- Closes a hand window in the side of a robot's elbow. Behind it are motor plugs and cable ties.
- Window: 85 × 73 mm with round corners, in a flat machined face. Its centre is the datum.
- Four M4 threads, 8 mm deep, at (±46, ±40).
- Load: a hand leaning on it. The elbow moves, but nothing inside touches the cover.
- Environment: dry and dusty, IP40, so no gap may pass a 1 mm wire.
- It comes off only for service, with a hex key.
- One per robot, 800 a year.

Nothing here needs depth: the face is flat and the parts behind it stay inside. A flat plate is enough, laser-cut from 1.9 mm DC01 and painted.

It measures 108 × 96 mm and so laps the window by about 11 mm all round. With a machined face under it and a screw near each corner, that lap should keep out a 1 mm wire without a gasket.

The screw holes are Ø4.5 and lie 8 mm from the edges. Corners of radius 8 therefore run concentric with the holes. An M4x8 passes 1.9 mm of sheet and has 6 mm of thread, without touching the bottom of the 8 mm hole.

The part in FreeCAD (millimetres):

```python
"""Access cover."""

import FreeCAD as App
import Part
from FreeCAD import Vector


def corners(x, y):
    return [(x, y), (-x, y), (-x, -y), (x, -y)]


CLEAR = {3: 3.4, 4: 4.5, 5: 5.5, 6: 6.6, 8: 9, 10: 11, 12: 13.5, 14: 15.5}
BOX_SHEET = 1.9
ACCESS_COVER = (108, 96)
ACCESS_SCREWS = corners(46, 40)


def pierce(shape, at, d):
    holes = [Part.makeCylinder(d / 2, BOX_SHEET + 2, Vector(x, y, -1)) for x, y in at]
    return shape.cut(holes)


width, depth = ACCESS_COVER
plate = Part.makeBox(width, depth, BOX_SHEET, Vector(-width / 2, -depth / 2, 0))
upright = [e for e in plate.Edges if e.BoundBox.ZLength > BOX_SHEET / 2]
plate = plate.makeFillet(8, upright)

result = pierce(plate, ACCESS_SCREWS, CLEAR[4])
Part.show(result)
```
